Housing between a gripper's head and its mounting flange. Datum: centre of the lower face, z up; lobes at 90°, 210° and 330°.

- Head at z = 77.5: lobed, 57 mm radius, flats 42 mm from the axis. M3 threads face down 42.3 mm out along each lobe and ±12 across; 3 mm dowels 48 mm out at 210° and 330°.
- Hanging drive: 42 mm gearbox, then a motor 42 mm square and 54 mm over corners, down to z = 17.5.
- Board: 55 mm across, z = 3.9 to 5.5.
- Cap: 56.7 mm plug, 2.8 mm high; four M2.5 screws at radius 32.3, at 55°, 125°, 235° and 305°.
- Flange: ears 61 mm apart, up to z = 16, M4 screws at y = ±8, z = 11; two 3 mm dowels at radius 32.3, at 75° and 285°.
- M12 cable gland at +y, z = 12; 3 mm light pipe with 3.5 mm head at −y, z = 5.
- Splash-tight; 300 a year.

At 300 a year I turn and mill this from 6061-T6 bar instead of paying for a die.

The foot is 72 mm round. From z = 40 it flares on a 40 mm radius out to the head's outline. The head screws come up through recesses under the lobes, with 6.5 mm of metal left below the joint.

Inside are three steps. A 56.8 mm bore takes board and cap. A window 43 mm wide takes the motor's lower end. Above z = 20 a 66.2 mm bore leaves a 2.9 mm wall.

The window is narrow for a reason: it leaves 8.95 mm behind each ear flat, so the M4 holes, drilled about 8 mm deep, stay blind and can't leak.

An O-ring groove in the top face seals the head plate, and a spot-faced seat takes the gland. Dowels are pressed in below and slide in above. The outside is anodised.

The part in CadQuery (millimetres):

```python
"""Body. Origin: the middle of the lower face."""

import math
import cadquery as cq

LOBES = (90, 210, 330)
LEAD = 0.3  # lead-in of bores, spigots and pin holes
POINT = math.tan(math.radians(20))  # height of a carbide drill's point for each mm of radius
PITCH = {2.5: 0.45, 3: 0.5, 4: 0.7, 12: 1.5}
CLEAR = {2.5: 2.9, 3: 3.4, 4: 4.5, 6: 6.6}
TIGHT, SLIP = -0.02, 0.02  # reamed holes in which a dowel is pressed, and in which it slides
FACE_CORD, FACE_GROOVE_W, FACE_GROOVE_DEPTH = 1, 1.5, 0.8  # O-rings between flat faces
BODY_R = 36
SPIGOT_H = 3
FLANGE_T = 5
EAR_X = 30.5
EAR_H = 18
EAR_PLAY = 0.05
EAR_SCREW_Y, EAR_SCREW_DROP = 8, 5
CAP_T = 2
CAP_SCREW_R, CAP_SCREW_ANGLES = 32.3, (55, 125, 235, 305)
FOOT_DOWEL_ANGLES = (75, 285)
FOOT_DOWEL_HOLE = 5
BODY_H = 77.5
FLARE_R, FLARE_FROM, FLARE_BLEND = 40, 40, 2
FLAT_BLEND = 3
HEAD_R, HEAD_FLAT, HEAD_CORNER = 57, 42, 8
RECESS_U, RECESS_V, RECESS_D, RECESS_FLOOR = 42.3, 12, 6.2, 6.5
BOARD_BORE_D, BOARD_BORE_H = 56.8, 8
WINDOW_D, WINDOW_W, WINDOW_CORNER, WINDOW_TOP = 56.4, 43, 6.5, 20  # the walls beside it keep the ear threads blind
MOTOR_BORE_D, PLATE_RING_BORE = 66.2, 70
EAR_THREAD, CAP_THREAD = 6, 7  # tapped depths
LENS_Z, LENS_D, LENS_HEAD, LENS_STEM, LENS_PLAY = 5, 3.5, 2, 3, 0.1
GLAND_Z, GLAND_SEAT_Y, GLAND_SEAT_D, GLAND_THREAD = 12, 34.8, 17, 12
DOWEL = 3
DOWEL_U = 48
DOWEL_LOBES = LOBES[1:]
DOWEL_HOLE = 4.5
Z_CAP = SPIGOT_H + FLANGE_T
Z_BODY = Z_CAP + CAP_T
Z_EAR_SCREW = Z_CAP + EAR_H - EAR_SCREW_DROP
FLAT_X = EAR_X - EAR_PLAY
FLAT_H = EAR_H - CAP_T + EAR_PLAY


def turned(u, v, angle):
    """A point of a lobe's frame in the product's."""
    c, s = math.cos(math.radians(angle)), math.sin(math.radians(angle))
    return (u * c - v * s, u * s + v * c)


def on_circle(radius, angles):
    return [turned(radius, 0, a) for a in angles]


def in_lobes(u, *vs):
    return [turned(u, v, a) for a in LOBES for v in vs]


CAP_SCREWS = on_circle(CAP_SCREW_R, CAP_SCREW_ANGLES)
FOOT_DOWELS = on_circle(CAP_SCREW_R, FOOT_DOWEL_ANGLES)
BODY_SCREWS = in_lobes(RECESS_U, -RECESS_V, RECESS_V)
DOWELS = on_circle(DOWEL_U, DOWEL_LOBES)


def lathe(*points):
    """A solid of revolution about z from its (radius, z) corners."""
    return cq.Workplane("XZ").polyline(points).close().revolve(360, (0, 0, 0), (0, 1, 0))


def tap_drill(size):
    return round(size - PITCH[size], 2)


def drill_depth(size, thread):
    """The full diameter goes two pitches past the thread."""
    return thread + 2 * PITCH[size]


def tapped(size, thread):
    """A blind tapped hole, down from z = 0."""
    r, deep = tap_drill(size) / 2, drill_depth(size, thread)
    return lathe((0, 0), (size / 2, 0), (size / 2, -thread), (r, -thread), (r, -deep), (0, -deep - r * POINT))


def pilot_drill(d):
    return round(d - 0.2, 1)


def reamed(d, depth):
    """A blind pin hole with its lead-in, drilled 1 deeper than it is reamed."""
    r = pilot_drill(d) / 2
    end = [(r, -depth), (r, -depth - 1), (0, -depth - 1 - r * POINT)]
    return lathe((0, 0), (d / 2 + LEAD, 0), (d / 2, -LEAD), (d / 2, -depth), *end)


def stepped(d, seat, seat_depth, depth):
    """A hole with a counterbore."""
    return lathe((0, 0), (seat / 2, 0), (seat / 2, -seat_depth), (d / 2, -seat_depth), (d / 2, -depth), (0, -depth))


def face_groove(bore):
    """The groove of an O-ring between flat faces, down from z = 0."""
    r = bore / 2 + FACE_CORD
    return lathe((r - FACE_GROOVE_W, 0), (r, 0), (r, -FACE_GROOVE_DEPTH), (r - FACE_GROOVE_W, -FACE_GROOVE_DEPTH))


def from_above(points, z):
    return [cq.Location((x, y, z)) for x, y in points]


def from_below(points, z):
    return [cq.Location((x, y, z), (180, 0, 0)) for x, y in points]


def facing(x, y, z, way):
    """A place whose z points along way, which is level."""
    return cq.Plane((x, y, z), (0, 0, 1), way).location


def at_ears(x, z):
    return [facing(side * x, y, z, (side, 0, 0)) for side in (1, -1) for y in (-EAR_SCREW_Y, EAR_SCREW_Y)]


def placed(tool, places):
    """Copies of a tool at the places."""
    return cq.Workplane("XY").pushPoints(places).eachpoint(lambda place: tool.val().moved(place))


def head():
    """A cylinder with three flats between the lobes."""
    triangle = (
        cq.Workplane("XY")
        .transformed(rotate=(0, 0, LOBES[0]))
        .polygon(3, 4 * HEAD_FLAT)
        .extrude(BODY_H)
    )
    return (
        cq.Workplane("XY")
        .circle(HEAD_R)
        .extrude(BODY_H)
        .intersect(triangle)
        .edges("|Z")
        .fillet(HEAD_CORNER)
    )


def flatted_cylinder(radius, width, corner, height):
    return (
        cq.Workplane("XY")
        .circle(radius)
        .extrude(height)
        .intersect(cq.Workplane("XY").rect(width, 3 * radius).extrude(height))
        .edges("|Z")
        .fillet(corner)
    )


def flare_radius(z):
    return BODY_R + FLARE_R - math.sqrt(FLARE_R ** 2 - (z - FLARE_FROM) ** 2)


def is_crease(edge):
    """Whether an edge lies between the flare and the sides of the head; the flare's seam is at y = 0."""
    center = edge.Center()
    return FLARE_FROM + 1 < center.z < BODY_H - 0.1 and edge.geomType() != "LINE" and abs(center.y) > 1


rim = (flare_radius(BODY_H), BODY_H)
flare_middle = (FLARE_FROM + BODY_H) / 2
low, high = BOARD_BORE_D / 2, MOTOR_BORE_D / 2

body = (
    cq.Workplane("XZ")
    .moveTo(0, 0)
    .lineTo(BODY_R, 0)
    .lineTo(BODY_R, FLARE_FROM)
    .threePointArc((flare_radius(flare_middle), flare_middle), rim)
    .lineTo(0, BODY_H)
    .close()
    .revolve(360, (0, 0, 0), (0, 1, 0))
    .intersect(head())
)
body = body.edges().filter(is_crease).fillet(FLARE_BLEND)

# flats for the ears
foot = flatted_cylinder(BODY_R, 2 * FLAT_X, FLAT_BLEND, FLAT_H)
body = body.cut(cq.Workplane("XY").circle(BODY_R + 1).extrude(FLAT_H).cut(foot))

body = (
    body
    .cut(lathe((0, 0), (low + LEAD, 0), (low, LEAD), (low, BOARD_BORE_H), (0, BOARD_BORE_H)))
    .cut(flatted_cylinder(WINDOW_D / 2, WINDOW_W, WINDOW_CORNER, WINDOW_TOP))
    .cut(lathe((0, WINDOW_TOP), (high, WINDOW_TOP), (high, BODY_H - 2 * LEAD), (high + 2 * LEAD, BODY_H), (0, BODY_H)))
)

recess = stepped(CLEAR[3], RECESS_D, BODY_H - RECESS_FLOOR - FLARE_FROM, BODY_H - FLARE_FROM)
lens = stepped(LENS_STEM + LENS_PLAY, LENS_D + LENS_PLAY, LENS_HEAD, BODY_R - low + 1)
gland = stepped(GLAND_THREAD, GLAND_SEAT_D, BODY_R - GLAND_SEAT_Y, BODY_R - low + 1)  # M12 x 1.5

result = (
    body
    .cut(placed(recess, from_below(BODY_SCREWS, FLARE_FROM)))
    .cut(placed(reamed(DOWEL + SLIP, DOWEL_HOLE), from_above(DOWELS, BODY_H)))
    .cut(face_groove(PLATE_RING_BORE).translate((0, 0, BODY_H)))
    .cut(placed(reamed(DOWEL + TIGHT, FOOT_DOWEL_HOLE), from_below(FOOT_DOWELS, 0)))
    .cut(placed(tapped(2.5, CAP_THREAD), from_below(CAP_SCREWS, 0)))
    .cut(placed(tapped(4, EAR_THREAD), at_ears(FLAT_X, Z_EAR_SCREW - Z_BODY)))
    .cut(placed(lens, [facing(0, -BODY_R, LENS_Z, (0, -1, 0))]))
    .cut(placed(gland, [facing(0, BODY_R, GLAND_Z, (0, 1, 0))]))
)
```
